Back half of a mains-powered stirrer's head: it hangs the head on its stand and houses the electronics. Origin on the spindle axis at the head's underside; y back, z up.

- Front cover meets it at y = 69, outline 83 × 157 mm, lapping over it by a 1.15 mm skirt with foam. Two M3 screws enter through the cover's 2.5 mm roof at x ±32, y 60.
- Drive frame at y = 69, with M4 threads at x ±31.5, z 12 and 30.
- Arm plate, 20 × 48 mm, behind at y = 125.5, z 94, with the arm's weld in its 12 mm hole, facing the housing; M5 screws at z 80 and 108. Load: 24 N m, from weight and a knock on the tool.
- Supply board: back at y = 107, M3 at x ±22.2, z 39 and 109. Main board: y = 113, M3 at x ±30, z 132.
- Thermal pads: 30 × 20 × 5 mm (x 0, z 58); 14 × 14 × 2 mm (x −8, z 132).
- Inlet 27 × 31 mm at x 4, z 19.8; M4 earth at x −17, z 13.
- IP21. 3,000 a year.

This part is structure, enclosure and heat sink in one, with many bosses. At 3,000 a year a die casting in aluminium A380 pays where milling each from solid would not. Walls are 2.8 mm, and the box narrows from 83 to 77 mm towards the back so that it leaves the die. The three grooves down each side, 0.7 mm deep, lie across that draw and would lock the casting in a plain two-part die, so the die needs a slide on each side to form them.

Two pedestals rise to the thermal pads. They are cored from behind, which keeps the metal even, and squeeze the pads by 0.7 and 0.3 mm.

The arm's screws enter blind bosses from outside, so no hole opens into the head. Ribs tie these bosses to the side walls. Long bosses beside the walls take the four frame screws from behind, with heads sunk to y = 89.5.

A lip 3 mm long on sides and top fits under the cover's skirt and presses the foam. Two tongues reach forward for the roof screws. Threads are cut after casting.

The part in CadQuery (millimetres):

```python
"""Rear housing."""

import math
import cadquery as cq

ARM_Z = 94
ARM_PLATE_W = 20
ARM_PLATE_HOLE = 12
ARM_SCREW_SPAN = 28
ARM_TAP = 9.3
ARM_SCREWS = [(0, side * ARM_SCREW_SPAN / 2) for side in (-1, 1)]
HEAD_W, HEAD_H, SEAM_Y, REAR_Y = 83, 157, 69, 124
REAR_W, REAR_WALL, DRAFT = 77, 2.8, 1
GROOVES, GROOVE_W, GROOVE_DEEP = (87, 99, 111), 2, 0.7
LIP_IN = 1.45
LIP_L = 3
TONGUE_X, TONGUE_T, TONGUE_L = 27, 3, 14
ROOF_SCREWS = [(x, 60) for x in (-32, 32)]
TIE_BOLTS = [(x, z) for x in (-31.5, 31.5) for z in (12, 30)]
TIE_BOSS_D = 10
TIE_SEAT_Y = 89.5
PAD_Y, ARM_BOSS_Y, ARM_BOSS_D, ARM_RIB_T, ARM_RIB_H = 125.5, 112, 10, 2.4, 6
INLET_AT = (4, 19.8)
INLET_W = 27
INLET_H = 31
EARTH_AT, EARTH_Y = (-17, 13), 110
SUPPLY_Y = 107
SUPPLY_Z = 74
SUPPLY_HOLES = [(x, y) for x in (-22.2, 22.2) for y in (-35, 35)]
MAIN_Y = 113
MAIN_Z = 132
MAIN_HOLES = [(-30, 0), (30, 0)]
SINK_X, SUPPLY_SINK_Z, BRIDGE_PAD, SUPPLY_PAD = -8, 58, (14, 14, 2), (30, 20, 5)  # thermal pads
SINKS = [(SINK_X, MAIN_Z, MAIN_Y + 1.7, BRIDGE_PAD), (0, SUPPLY_SINK_Z, SUPPLY_Y + 4.3, SUPPLY_PAD)]  # x, z and face of the pedestal behind each pad
INNER_Y = REAR_Y - REAR_WALL
WALL = 2.5


def across(y, x=0, z=0):
    """A workplane across the head at depth y, facing the front; its axes are x and z."""
    return cq.Workplane("XZ", origin=(x, y, z))


def rounded(width, height, radius):
    """A rectangle with round corners."""
    return cq.Sketch().rect(width, height).vertices().fillet(radius)


def cone(x, y, z, r1, r2, length):
    """A cone from depth y towards the front."""
    return cq.Workplane(obj=cq.Solid.makeCone(r1, r2, length, cq.Vector(x, y, z), cq.Vector(0, -1, 0)))


def drilled(x, y, z, d, depth, tap, tap_depth, way=1):
    """The room of a blind hole that goes in from depth y, with its drill point and its thread; way is 1 to the rear, -1 to the front."""
    profile = [(0, 0), (tap / 2, 0), (tap / 2, tap_depth), (d / 2, tap_depth), (d / 2, depth), (0, depth + 0.3 * d)]
    return (
        cq.Workplane("XY", origin=(x, y, z))
        .polyline([(r, way * deep) for r, deep in profile])
        .close()
        .revolve(360, (0, 0), (0, 1))
    )


def tub(inset, end_y):
    """The rear housing's tapered outside, or the room that lies inset within it."""
    part = (end_y - SEAM_Y) / (REAR_Y - SEAM_Y)
    rise = (end_y - SEAM_Y) * math.tan(math.radians(DRAFT))
    sections = [
        rounded(width - 2 * inset, height - 2 * inset, 1).moved(cq.Location((0, HEAD_H / 2, SEAM_Y - y)))
        for y, width, height in ((SEAM_Y, HEAD_W, HEAD_H), (end_y, HEAD_W + (REAR_W - HEAD_W) * part, HEAD_H - 2 * rise))
    ]
    return across(SEAM_Y).placeSketch(*sections).loft(ruled=True).faces(">Y").edges().fillet(0.8)


def seam_band(outer, inner):
    """A strip along the sides and the top of the seam, between two insets."""
    room = across(SEAM_Y, z=HEAD_H / 2 - inner).rect(HEAD_W - 2 * inner, HEAD_H).extrude(LIP_L)
    return (
        across(SEAM_Y, z=HEAD_H / 2)
        .rect(HEAD_W - 2 * outer, HEAD_H - 2 * outer)
        .extrude(LIP_L)
        .edges("|Y")
        .fillet(0.5)
        .cut(room)
    )


def side_x(y):
    return (HEAD_W + (REAR_W - HEAD_W) * (y - SEAM_Y) / (REAR_Y - SEAM_Y)) / 2


def rear_taps():
    """The tapped bosses on the rear wall: x, z, the boss's face, thread, tap drill, depth of thread."""
    return ([(x, SUPPLY_Z + z, SUPPLY_Y, 3, 2.5, 6) for x, z in SUPPLY_HOLES] + [(x, MAIN_Z + z, MAIN_Y, 3, 2.5, 6) for x, z in MAIN_HOLES]
            + [(*EARTH_AT, EARTH_Y, 4, 3.3, 8)])


def rear_casting():
    tongue_z = HEAD_H - WALL - 0.1 - TONGUE_T
    rear = tub(0, REAR_Y).cut(tub(REAR_WALL, INNER_Y))

    along_walls = (
        across(SEAM_Y)
        .pushPoints([(x + math.copysign(6, x), z) for x, z in TIE_BOLTS])
        .slot2D(12 + TIE_BOSS_D, TIE_BOSS_D)
        .extrude(SEAM_Y - REAR_Y, taper=-DRAFT)
    )
    for side in (-1, 1):
        along_walls = along_walls.union(
            across(SEAM_Y, side * (TONGUE_X + 10), tongue_z + 5)
            .placeSketch(rounded(20, 10, 1))
            .extrude(SEAM_Y - REAR_Y, taper=-DRAFT)
        )
    rear = rear.union(along_walls.intersect(tub(REAR_WALL / 2, INNER_Y + 1)))

    rear = rear.union(seam_band(LIP_IN, REAR_WALL))
    for x, _ in ROOF_SCREWS:
        rear = rear.union(
            across(SEAM_Y, x, tongue_z + TONGUE_T / 2)
            .placeSketch(rounded(9, TONGUE_T, 0.8))
            .extrude(TONGUE_L, taper=DRAFT)
        )
    for x, z, y, thread, _, _ in rear_taps():
        rear = rear.union(cone(x, INNER_Y, z, thread + 0.9, thread + 0.4, INNER_Y - y))

    for x, z, y, (width, height, _) in SINKS:  # pedestals, cored from behind, take the heat of bridge and supply
        pedestal = across(y, x, z).placeSketch(rounded(width + 2, height + 2, 3)).extrude(y - INNER_Y, taper=-5)
        core = across(REAR_Y, x, z).placeSketch(rounded(width - 2.5, height - 2.5, 2)).extrude(INNER_Y - y, taper=5)
        rear = rear.union(pedestal).cut(core)

    # the seat of the arm's plate, hollow behind the weld
    seat = across(PAD_Y, z=ARM_Z).slot2D(ARM_SCREW_SPAN + ARM_PLATE_W + 1, ARM_PLATE_W + 1, 90).extrude(PAD_Y - REAR_Y, taper=-10)
    hollow = across(PAD_Y, z=ARM_Z).circle(ARM_PLATE_HOLE / 2 + 2).extrude(PAD_Y - REAR_Y, taper=10)
    rear = rear.union(seat.cut(hollow))

    for x, z in ARM_SCREWS:  # blind bosses, ribbed to the side walls
        boss = cone(x, INNER_Y, ARM_Z + z, ARM_BOSS_D / 2 + 0.4, ARM_BOSS_D / 2, INNER_Y - ARM_BOSS_Y)
        rib = across(INNER_Y, x, ARM_Z + z).rect(REAR_W - REAR_WALL, ARM_RIB_T).extrude(ARM_RIB_H, taper=2)
        rear = rear.union(boss).union(rib).cut(cone(x, PAD_Y, ARM_Z + z, 1.9, 1.6, ARM_TAP))

    for x, z in TIE_BOLTS:
        rear = rear.cut(cone(x, TIE_SEAT_Y, z, 2.25, 2.65, TIE_SEAT_Y - SEAM_Y))
        rear = rear.cut(cone(x, REAR_Y, z, 4.4, 3.75, REAR_Y - TIE_SEAT_Y))

    inlet_x, inlet_z = INLET_AT
    rear = rear.cut(
        across(REAR_Y, inlet_x, inlet_z)
        .placeSketch(rounded(INLET_W + 0.2, INLET_H + 0.2, 1))
        .extrude(REAR_WALL)
    )

    mouth = (GROOVE_W + 0.8) / 2
    bottom = mouth - 2 * GROOVE_DEEP / math.tan(math.radians(60))
    for y in GROOVES:
        for side in (-1, 1):
            outside, inside = side * (side_x(y) + GROOVE_DEEP), side * (side_x(y) - GROOVE_DEEP)
            rear = rear.cut(
                cq.Workplane("XY")
                .polyline([(outside, y - mouth), (outside, y + mouth), (inside, y + bottom), (inside, y - bottom)])
                .close()
                .extrude(HEAD_H)
            )
    return rear


rear = rear_casting()
for x, z, y, thread, drill, depth in rear_taps():
    rear = rear.cut(drilled(x, y, z, drill, depth + 2, thread, depth))
for x, z in ARM_SCREWS:
    rear = rear.cut(drilled(x, PAD_Y, ARM_Z + z, 4.2, ARM_TAP + 1.3, 5, ARM_TAP, way=-1))
rear = rear.cut(
    cq.Workplane("XY", origin=(0, 0, HEAD_H - WALL))
    .pushPoints(ROOF_SCREWS)
    .circle(1.5)  # M3
    .extrude(-(TONGUE_T + 1))
)

result = rear
```
